One part joins lid hinge, lid lock and cold chamber in a benchtop centrifuge, amid damp air; 3,000 a year. In mm from rotor axis and bench, it lies on a foam seal 198 to 218 across, between the guard ring's end at z 222.5 and the deck's underside at z 225, and meets legs with M4 threads (x ±122, y -25 and 65, z 116), hinge pins of 6 (x ±106, y 110, z 237), spring legs (±77, 117.5), a lock shaft in 14 mm bushes (x ±110, y -122, z 209), its gearmotor (left, y -127, z 190), end stop (right, y -98, z 195.5) and limit switches (left, y -95.5, z 190; right, y -119.5, z 188.5). Stays (y -126, z 155) and front panel (y -142, z 202) attach outside x ±111, and a 400 N pull on the lid loads each bush with 264 N, rearward and up at 65°.

The hooks only meet the lid if hinge and lock keep their distance of 232 mm. Both therefore sit on one bent sheet, with no screwed joint between them. It is 2.5 mm S355, as it carries the lid's pull, cut by laser, bent and zinc-plated.

The flat middle has a 198 mm hole, so the foam seal bears over its full width. Two lugs rise to the hinge pins; two legs and two cheeks go down. Each bush presses on its cheek with 264 / (14 x 2.5) = 7.5 MPa. The stays take hold only 4 mm ahead of the shaft's axis, so the upward pull runs almost straight into them.

Bending would leave the two bushes out of line, so their seats are reamed afterwards in a jig, with the stop pin's hole. The leg holes are 5.5 mm for M4 screws, to take up the bends' scatter. Slots let the limit switches be set to the hooks.

CAD program (FreeCAD, mm):

```python
"""Top frame."""

import math
import FreeCAD as App
import Part
from FreeCAD import Vector

X, Y, Z = Vector(1, 0, 0), Vector(0, 1, 0), Vector(0, 0, 1)


def polar(radius, angle):
    return radius * math.cos(math.radians(angle)), radius * math.sin(math.radians(angle))


def place(x=0, y=0, z=0, axis=Z, angle=0):
    return App.Placement(Vector(x, y, z), App.Rotation(axis, angle))


SIDES = (1, -1)
WALL = 3
SEAM = 40
DECK = 228
FRAME_T = 2.5
CLINCH = 5.4
LOOSE = 5.5
FLOOR = SEAM
TOP = DECK - WALL
LEG_X = 122
GUARD_TOP = TOP - FRAME_T
FRAME_FRONT = -123.5
LEG_SCREWS = [place(s * (LEG_X + FRAME_T), y, 116, Y, s * 90) for s in SIDES for y in (-25, 65)]
BOWL_R = 93
HINGE_Y, HINGE_Z = 110, 237
LUG_X = 104.9
PIN_HOLE = 6.2
SPRING_WIRE = 2.3
SPRING_R = 7.5
SPRING_X = (77, 103)
LOCK = place(0, -122, 209, Vector(1, 1, 1), 120)  # its x, y and z run along Y, Z and X
STOP_D = 5
STOP_HOLE = 4.93
BUSH_D = 14
CHEEK_X = 111
HOOK_HUB = 11
LOBE = 12.4
MODULE = 1
WHEEL_TEETH = 28
PINION_TEETH = 12
GEAR_ANGLE = 255
GEARMOTOR = LOCK * place(angle=GEAR_ANGLE + 90) * place(0, -MODULE * (WHEEL_TEETH + PINION_TEETH) / 2, FRAME_T - CHEEK_X, Y, 180)
GEARMOTOR_HOLES = [(polar(15.5, a)[0], polar(15.5, a)[1] - 7) for a in (30, 150, 210, 330)]
SWITCH_FREE, SWITCH_PUSH, SWITCH_HOLES = 8.9, 0.85, [(-4.75, 0), (4.75, 0)]  # they switch at 0.5 and bottom at 1
OPEN_SWITCH = LOCK * place(26.5, SWITCH_PUSH - SWITCH_FREE - HOOK_HUB, -CHEEK_X, Y, 180)
SHUT_SWITCH = LOCK * place(2.5, SWITCH_PUSH - SWITCH_FREE - LOBE, CHEEK_X)
SWITCHES = OPEN_SWITCH, SHUT_SWITCH
SWITCH_SCREWS = [at * place(*p) for at in SWITCHES for p in SWITCH_HOLES]
BUSHES = [LOCK * place(0, 0, s * CHEEK_X, Y, 90 - s * 90) for s in SIDES]
HOOK_STOP = LOCK * place(24, -HOOK_HUB - STOP_D / 2, CHEEK_X - FRAME_T)
STAY_Y = -126
STAY_TOP = 115
STAYS = [place(s * CHEEK_X, STAY_Y, FLOOR, Z, 90 - s * 90) for s in SIDES]
STAY_SCREWS = [at * place(FRAME_T, 0, STAY_TOP, Y, 90) for at in STAYS]
PANEL_SCREWS = [at * place(-20 * s, -7) for s, at in zip(SIDES, BUSHES)]


def outline(*corners):
    """A face through corners (x, y) or (x, y, radius)."""
    pieces = []
    for before, corner, after in zip(corners[-1:] + corners[:-1], corners, corners[1:] + corners[:1]):
        p = Vector(corner[0], corner[1], 0)
        if len(corner) == 3:
            r = corner[2]
            a = (Vector(before[0], before[1], 0) - p).normalize()
            b = (Vector(after[0], after[1], 0) - p).normalize()
            angle = a.getAngle(b) / 2
            reach = r / math.tan(angle)
            middle = p + (a + b).normalize() * (r / math.sin(angle) - r)
            pieces.append((p + a * reach, middle, p + b * reach))
        else:
            pieces.append((p,))
    edges = []
    for points, following in zip(pieces, pieces[1:] + pieces[:1]):
        if len(points) == 3:
            edges.append(Part.Arc(*points).toShape())
        edges.append(Part.makeLine(points[-1], following[0]))
    return Part.Face(Part.Wire(edges))


def bent(line, t, radius=None, side=1):
    """The section of a bent sheet, which lies to the left of the line; the inside radius is t unless given."""
    points, inner = [Vector(p[0], p[1], 0) for p in line], radius or t
    along = [(b - a).normalize() for a, b in zip(points, points[1:])]
    normals = [Vector(-d.y, d.x, 0) for d in along]
    near, far = [], []
    for p, n, m in zip(points, [normals[0], *normals], [*normals, normals[-1]]):
        q, turn = p + (n + m) * (t / (1 + n.dot(m))), n.cross(m).z
        radii = [(), ()] if abs(turn) < 1e-6 else [(inner + t,), (inner,)][::1 if turn > 0 else -1]
        near.append((p.x, p.y, *radii[0]))
        far.append((q.x, q.y, *radii[1]))
    return outline(*[(side * c[0], *c[1:]) for c in near + far[::-1]])


def upright(section, back, width):
    """The section stood up in XZ and extruded from y = back towards the front."""
    return section.extrude(Vector(0, 0, width)).transformed(place(0, back, 0, X, 90).toMatrix())


def drill(piece, places, d, depth=6):
    """Holes through the sheet at these places of the piece."""
    pin = Part.makeCylinder(d / 2, 2 * depth, Vector(0, 0, -depth))
    return piece.cut([pin.transformed(at.toMatrix()) for at in places])


t, under, front = FRAME_T, GUARD_TOP, FRAME_FRONT
cheek, lug, leg = CHEEK_X - 2 * t, LUG_X - t, LEG_X - t  # where the bends begin
half = [(cheek, front), (cheek, -74), (leg, -56), (leg, 92), (lug, 99), (lug, HINGE_Y + 22, 3)]
plate = outline(*half, *[(-c[0], *c[1:]) for c in half[::-1]]).extrude(Vector(0, 0, t))
plate = plate.translated(Vector(0, 0, under))
plate = drill(plate, [place(0, 0, under)], 2 * (BOWL_R + 6))
spring_holes = [place(s * SPRING_X[0], HINGE_Y + SPRING_R - 0.4, under) for s in SIDES]  # takes the spring's leg
plate = drill(plate, spring_holes, SPRING_WIRE + 0.8)

pieces, pins = [], []
for s in SIDES:
    # legs
    pieces.append(upright(bent([(leg - 5, under), (LEG_X, under), (LEG_X, 108)], t, side=s), 88, 138))
    # hinge lugs
    section = bent([(lug - 5, under), (LUG_X + t, under), (LUG_X + t, HINGE_Z)], t, side=s)
    pieces.append(upright(section, HINGE_Y + 8, 16))
    pin = place(s * (LUG_X + t / 2), HINGE_Y, HINGE_Z, Y, 90)
    pieces.append(Part.makeCylinder(8, t, Vector(0, 0, -t / 2)).transformed(pin.toMatrix()))
    pins.append(pin)
    # the lock's cheeks
    section = bent([(cheek - 5, under), (CHEEK_X - t, under), (CHEEK_X - t, under - 10)], t, side=s)
    pieces.append(upright(section, LOCK.Base.y + 42, LOCK.Base.y + 42 - front))
    side = outline((42, 9), (-10, 9, 3), (-27, -3, 5), (-27, -46, 5), (-13, -62, 4), (6, -62, 4), (42, -28, 5))
    at = LOCK * place(0, 0, s * (CHEEK_X - t / 2) - t / 2)
    pieces.append(side.extrude(Vector(0, 0, t)).transformed(at.toMatrix()))
frame = plate.multiFuse(pieces).removeSplitter()

frame = drill(frame, pins, PIN_HOLE, 3)
frame = drill(frame, BUSHES, BUSH_D, 3)
frame = drill(frame, STAY_SCREWS + PANEL_SCREWS, CLINCH)
frame = drill(frame, LEG_SCREWS, LOOSE)
frame = drill(frame, [GEARMOTOR], 12.5, 3)
frame = drill(frame, [GEARMOTOR * place(*p) for p in GEARMOTOR_HOLES], 3.4, 3)
frame = drill(frame, [HOOK_STOP], STOP_HOLE, 3)

# the switches are set in these slots
r, c = 2.5 / 2, (4.5 - 2.5) / 2
slot = Part.Face(Part.Wire([
    Part.Arc(Vector(r, c, 0), Vector(0, c + r, 0), Vector(-r, c, 0)).toShape(),
    Part.makeLine(Vector(-r, c, 0), Vector(-r, -c, 0)),
    Part.Arc(Vector(-r, -c, 0), Vector(0, -c - r, 0), Vector(r, -c, 0)).toShape(),
    Part.makeLine(Vector(r, -c, 0), Vector(r, c, 0)),
])).extrude(Vector(0, 0, -t))
frame = frame.cut([slot.transformed(at.toMatrix()) for at in SWITCH_SCREWS])

result = frame
Part.show(result)
```
